Each detachable arm of a drone has an electrical plug on both sides of its joint. The two must find each other although the metal parts never line up perfectly, so each plug floats slightly in its bore. This part keeps it there.

Axis along the bore; z = 0 on the metal lip, +z toward the other plug.
- Bore: 50 mm for at least 3 mm above the lip and no narrower beyond; the lip's opening is 40 mm. The joint's other half stays at least 5.5 mm off the lip.
- Plug: flange 14 x 44 x 3 mm (R4 corners) lying on the lip; shell 11 x 22 mm passes through toward +z.
- Float wanted: 0.3 mm each way, including along the axis.
- A hole of 2.5 mm in the lip, free for at least 1.5 mm of depth, 22.4 mm off the axis and square to the flange's long direction, gives the angle.
- Load: pushing together goes into the lip; pulling apart, up to 60 N, comes on this part.
- Live contacts nearby: flame-retardant and insulating.

2,400 a year.

At 2,400 a year a small insulating part with a peg and a window is a moulding, here in flame-retardant ABS.

It is a shallow cap. A face 1.5 mm thick stands on a skirt 3.3 mm high, which rests on the lip. The plug's flange is 3 mm thick, so the skirt itself sets the 0.3 mm of axial float, whatever the glue does. The window measures 11.6 x 22.6 mm and gives the shell 0.3 mm on each side.

The outside is 49.8 mm, leaving 0.1 mm of glue all round. Even 60 N of pull is under 0.2 MPa on that bond. A peg of 2.4 mm reaches 1.5 mm beyond the skirt into the lip's hole, so the cap can only be bonded at the right angle. The skirt has 1° of draft to leave the mould.

CAD program (FreeCAD, mm):

```python
"""Plug carrier. Traps a plug's flange against the lip, free to float; its peg sets its angle in the lip's hole. z = 0 is the underside of its face, 3.3 above the lip."""

import math

import FreeCAD as App
import Part
from FreeCAD import Vector

DRAFT = 1
BOND = 0.2  # room for glue, on the diameter
XT90 = (22, 11)
CARRIER_BORE = 50
PLUG_FLANGE = (14, 44, 3)
PLUG_FLOAT = 0.3
CARRIER_WALL = 1.5
CARRIER_L = PLUG_FLANGE[2] + PLUG_FLOAT
PEG_D = 2.4
PEG_L = 1.5
PEG_R = 22.4

radius = (CARRIER_BORE - BOND) / 2
inner = radius - CARRIER_WALL
carrier = Part.makeCylinder(radius, CARRIER_WALL)

# the wall thins downwards on both sides
draft = CARRIER_L * math.tan(math.radians(DRAFT))
base = Vector(0, 0, -CARRIER_L)
wall = Part.makeCone(radius - draft, radius, CARRIER_L, base)
wall = wall.cut(Part.makeCone(inner + draft, inner, CARRIER_L, base))
carrier = carrier.fuse(wall).removeSplitter()

# inner corner between face and wall
corner = [
    e for e in carrier.Edges
    if isinstance(e.Curve, Part.Circle)
    and abs(e.BoundBox.ZMin) < 1e-3
    and abs(e.BoundBox.ZMax) < 1e-3
    and abs(e.Curve.Radius - inner) < 1e-3
]
carrier = carrier.makeFillet(0.5, corner)

peg_length = CARRIER_L + PEG_L
peg = Part.makeCylinder(PEG_D / 2, peg_length, Vector(-PEG_R, 0, -peg_length))
tip = [e for e in peg.Edges if abs(e.CenterOfMass.z + peg_length) < 1e-3]
peg = peg.makeChamfer(0.3, tip)
carrier = carrier.fuse(peg).removeSplitter()

width = XT90[1] + 2 * PLUG_FLOAT
length = XT90[0] + 2 * PLUG_FLOAT
opening = Part.makeBox(width, length, CARRIER_WALL, Vector(-width / 2, -length / 2, 0))
upright = [e for e in opening.Edges if abs(e.CenterOfMass.z - CARRIER_WALL / 2) < 1e-3]
opening = opening.makeFillet(2, upright)
carrier = carrier.cut(opening)

result = carrier
Part.show(result)
```
